Turning at up to 6,000 rpm, this part carries 14 mN m, and 33 at stall, from a motor coupling to a propeller in lake water. Distances run aft from the front face of a ball bearing, 3 x 7 x 3 mm, which takes the forward thrust. The coupling ends 3 mm ahead of it and has a 3 mm bore with an M3 set screw 6 mm ahead; the motor's own shaft ends 13.5 mm ahead. A seal for a 4 mm shaft runs at 4.5 to 6.5 mm, a 4.2 mm bush at 215.5 to 224.5 mm. At 225 mm come a 0.5 mm washer, a 12.5 mm propeller hub with a 3.05 mm bore, round for its first 2 mm and then flattened 1.13 mm from its axis, and a 4 mm high M3 locknut. It must draw out astern for service. Boats have two each: 8,000 a year.

Lake water and a rubbing seal ask for stainless steel with a fine surface. The shaft is turned from bar, its flats are milled, and the running seats are ground.

It is 254 mm long, with a 4 mm body and 3 mm ends. On the 219 mm span between bearing and bush, the body first whirls at about 9,700 rpm, well over 6,000.

The forward end meets the bearing at a 3.6 mm shoulder, which pushes on the inner ring only. A short cone then rises to 4 mm and opens the seal's lip when the shaft is slid back in from astern. The after shoulder lets the nut clamp washer and propeller without loading the bearing.

Flats 1.1 mm from the axis take the set screw and drive the hub. They lie on the thin ends, so their edges pass through the seal without cutting it. The last 7 mm is threaded M3.

The part in CadQuery (millimetres):

```python
"""Propeller shaft. Both ends are stepped down: the flats pass clear of the seal, and the propeller is clamped against the after shoulder.
z runs aft from the forward end, which lies 10.5 mm ahead of the bearing's front face; the _Y values and SHAFT_END run aft from amidships."""

import cadquery as cq

BEARING_Y, BEARING = -80.5, (3, 7, 3)                # a 683, dry in the mount, takes the thrust
SHAFT_Y, SHAFT_D, COLLAR_Y, SHAFT_END = -91, 4, 144.5, 163  # COLLAR_Y: the shoulder that the propeller is clamped against

SHAFT_FLAT = 1.1
END_D = BEARING[0]
SHAFT_L, COLLAR_Z, JOURNAL_L = SHAFT_END - SHAFT_Y, COLLAR_Y - SHAFT_Y, BEARING_Y + BEARING[2] - SHAFT_Y
FLATS, LEAD_IN = ((0, 7), (COLLAR_Z + 1.5, SHAFT_L)), (3.6, 0.6)  # LEAD_IN: from the bearing's shoulder up to the body, for the seal's lip

r, end = SHAFT_D / 2, END_D / 2
shaft = (
    cq.Workplane("XZ")
    .polyline([
        (0, 0), (end - 0.4, 0), (end, 0.4), (end, JOURNAL_L),
        (LEAD_IN[0] / 2, JOURNAL_L), (r, JOURNAL_L + LEAD_IN[1]),
        (r, COLLAR_Z), (end, COLLAR_Z),
        (end, SHAFT_L - 0.4), (end - 0.4, SHAFT_L), (0, SHAFT_L),
    ])
    .close()
    .revolve(360, (0, 0), (0, 1))
)
for z0, z1 in FLATS:
    shaft = shaft.cut(
        cq.Workplane("XY", origin=(0, -r, z0))
        .box(SHAFT_D, r - SHAFT_FLAT, z1 - z0, centered=(True, False, False))
    )

result = shaft
```
